Between a gripper's body and its air cylinder sits a ring that closes the cylinder's front and guides the rod. x = 0 is the body's rear face, and x runs toward the cylinder.

- Body: 63.5 mm outside, which the ring matches; 44 mm bore, 1.7 mm deep.
- Cylinder: front face at x 5; mouth 39.3 mm, 11.8 mm deep. Air enters the mouth from its wall at x 13.5 to 16.5.
- Rod: 9.94 mm, in a bush 13 mm outside and 6 mm long, with a 10 x 16 x 4 U-cup and wiper, changeable from the front.
- Static seal: O-ring 35.5 x 2.
- Four M5 screws pass at 9.3 mm sideways and 24.5 mm up or down from the axis. A 4 mm dowel sits 25.5 mm to the left, seen from the body, and 5 mm down, and aligns all three parts.
- Parts inside the body reach x 1.5, within 20.7 mm of the axis.
- The piston's 24 mm pad stops on the ring at x 14.5. Air at 6 bar pushes on the same side.

Almost every surface is round about the rod, so the ring is turned from 6061-T6 on both sides, then drilled and reamed. A 43.9 mm pilot enters the body and a 39.2 mm spigot enters the cylinder, which keeps rod and bore in line.

The spigot is 9.5 mm long, so its end meets the pad at x 14.5. Its 1.5 mm chamfer leaves the air a way in. The O-ring groove is 36.1 mm in diameter, which squeezes the 2 mm cord by 20%.

The bush is pressed in from the rear against a shoulder. The U-cup has its own groove in front of it, 16 mm across, behind a lip of 13 mm. It can be worked out through that mouth without touching the bush. The front is hollowed to 42 mm, 2 mm past the joint face, to clear the parts inside the body. The dowel's hole is a press fit, so the dowel stays with the ring.

CAD program (OpenSCAD, mm):

```openscad
// Joint ring.

$fn = 96;

EDGE = 0.4;
BODY_D = 63.5;
FLAT_Z = 24.5;
RIB_W = 8.6;
GROOVE_D = 10;  // the body has a groove on each side of a rib, through which a key reaches the screws
BOLT_Y = (RIB_W + GROOVE_D) / 2;
BOLT_Z = FLAT_Z;
BOLT_SPOTS = [for (z = [BOLT_Z, -BOLT_Z], y = [-BOLT_Y, BOLT_Y]) [y, z]];
BOLT_HOLE_D = 5.5;
PILOT_D = 44;
PILOT_L = 1.5;
PILOT_PLAY = 0.1;
DOWEL_SPOT = [25.5, -5];
DOWEL_D = 4;
DOWEL_PRESS = 0.02;
RING_T = 5;
MOUTH_D = 39.3;
SPIGOT_L = 9.5;
SPIGOT_PLAY = 0.1;
HOLLOW_D = 42;  // room for the parts inside the body
HOLLOW_X = 2;
RING_SEAL_X = 4.5;
RING_GROOVE_D = 36.1;
RING_GROOVE_W = 2.65;
CUP_D = 16;
CUP_ROOM = 4.5;
CUP_WALL = 1;
CUP_MOUTH_D = 13;
CUP_X = HOLLOW_X + CUP_WALL;
ROD_WAY_D = 10.5;
BUSH_D = 13;
BUSH_L = 6;
BUSH_X = RING_T + SPIGOT_L - BUSH_L;
eps = 0.01;

// Stands children on the plane square to the cylinder's axis at x: their coordinates are y and z.
module across(x) {
    translate([x, 0, 0]) rotate([90, 0, 90]) children();
}

// Half section, as [radius, x] points.
module ring_profile() {
    pilot = (PILOT_D - PILOT_PLAY) / 2;
    spigot = (MOUTH_D - SPIGOT_PLAY) / 2;
    end = RING_T + SPIGOT_L;
    polygon([
        // front
        [pilot - EDGE, -PILOT_L],
        [pilot, EDGE - PILOT_L],
        [pilot, 0],
        [BODY_D / 2 - EDGE, 0],
        [BODY_D / 2, EDGE],
        // rear
        [BODY_D / 2, RING_T - EDGE],
        [BODY_D / 2 - EDGE, RING_T],
        [spigot, RING_T],
        [spigot, end - 1.5],
        [spigot - 1.5, end],
        // bush seat
        [BUSH_D / 2 + EDGE, end],
        [BUSH_D / 2, end - 1],
        [BUSH_D / 2, BUSH_X],
        [ROD_WAY_D / 2, BUSH_X],
        // cup groove
        [ROD_WAY_D / 2, CUP_X + CUP_ROOM],
        [CUP_D / 2, CUP_X + CUP_ROOM],
        [CUP_D / 2, CUP_X],
        // hollow
        [CUP_MOUTH_D / 2, CUP_X],
        [CUP_MOUTH_D / 2, HOLLOW_X + EDGE],
        [CUP_MOUTH_D / 2 + EDGE, HOLLOW_X],
        [HOLLOW_D / 2, HOLLOW_X],
        [HOLLOW_D / 2, -PILOT_L]
    ]);
}

module seal_groove() {
    linear_extrude(RING_GROOVE_W, center = true)
        difference() {
            circle(d = MOUTH_D + 1);
            circle(d = RING_GROOVE_D);
        }
}

module ring() {
    difference() {
        across(0) rotate_extrude() ring_profile();
        across(RING_T + RING_SEAL_X) seal_groove();
        across(-eps) {
            for (spot = BOLT_SPOTS)
                translate(spot) cylinder(d = BOLT_HOLE_D, h = RING_T + 2 * eps);
            translate(DOWEL_SPOT) cylinder(d = DOWEL_D - DOWEL_PRESS, h = RING_T + 2 * eps);
        }
    }
}

ring();
```
